- Turns a push rod's stroke into the swing of a robot's arm, about 30 degrees in all.
- Datum: shoulder axis.
- The shoulder shaft ends in a 20 mm round head with two flats 16 apart, 5.6 long. The lever sits there and must turn with it.
- The rod's ball end is held by an M6 screw, 54 from the axis, which comes from the inner side.
- A friction washer of 26 mm diameter is clamped on the outer face with about 1,000 N. It slips at 3 N m, so the rod never brings more than about 60 N.
- It has to come off with the rod for service.
- Dry, inside a painted shell. Six a year.

The lever is flat and lightly loaded, so it is laser-cut from steel plate with no further shaping but the thread. A double-D hole, 20.2 mm round and 16.2 mm across its flats, takes the torque on the shaft's flats. That needs neither key nor weld, and the lever slides off with its rod.

The plate is 6 mm thick for two reasons. It gives the M6 screw a full diameter of thread, and it stands 0.4 mm proud of the 5.6 mm shaft head, so the washer clamps the lever and not the shaft.

The root has a radius of 17 mm, which leaves 8.9 mm of steel outside each flat and reaches past the washer's 26 mm rim. From there the sides taper to an 8 mm radius around the thread. Zinc plating protects it without adding a paint layer under the washer.

CAD program (CadQuery, mm):

```python
"""Shoulder lever."""

import math
import cadquery as cq

WELD_FIT = 0.2  # play of the double-D hole on the shaft's head, across the round and across the flats; nothing is welded here
LEVER_T = 6
LEVER_ROOT = 17
LEVER_END = 8
ROD = 6
SHOULDER_LEVER = 54
SLEEVE_HEAD = 20
SLEEVE_FLATS = 16


def polar(length, angle):
    return cq.Vector(length * math.cos(math.radians(angle)), length * math.sin(math.radians(angle)))


def tapered_bar(length, root, end):
    """A lever's outline along X: two round ends and their tangents."""
    lean = math.degrees(math.asin((root - end) / length))
    a, b = polar(root, 90 - lean), cq.Vector(length, 0) + polar(end, 90 - lean)
    return (
        cq.Workplane("XY")
        .moveTo(a.x, a.y)
        .lineTo(b.x, b.y)
        .threePointArc((length + end, 0), (b.x, -b.y))
        .lineTo(a.x, -a.y)
        .threePointArc((-root, 0), (a.x, a.y))
        .close()
    )


double_d = (
    cq.Workplane("XY")
    .circle((SLEEVE_HEAD + WELD_FIT) / 2)
    .extrude(LEVER_T)
    .intersect(
        cq.Workplane("XY")
        .rect(2 * SLEEVE_HEAD, SLEEVE_FLATS + WELD_FIT)
        .extrude(LEVER_T)
    )
)

lever = (
    tapered_bar(SHOULDER_LEVER, LEVER_ROOT, LEVER_END)
    .extrude(LEVER_T)
    .cut(double_d)
    .cut(cq.Workplane("XY").center(SHOULDER_LEVER, 0).circle(ROD / 2).extrude(LEVER_T))
)

result = lever
```
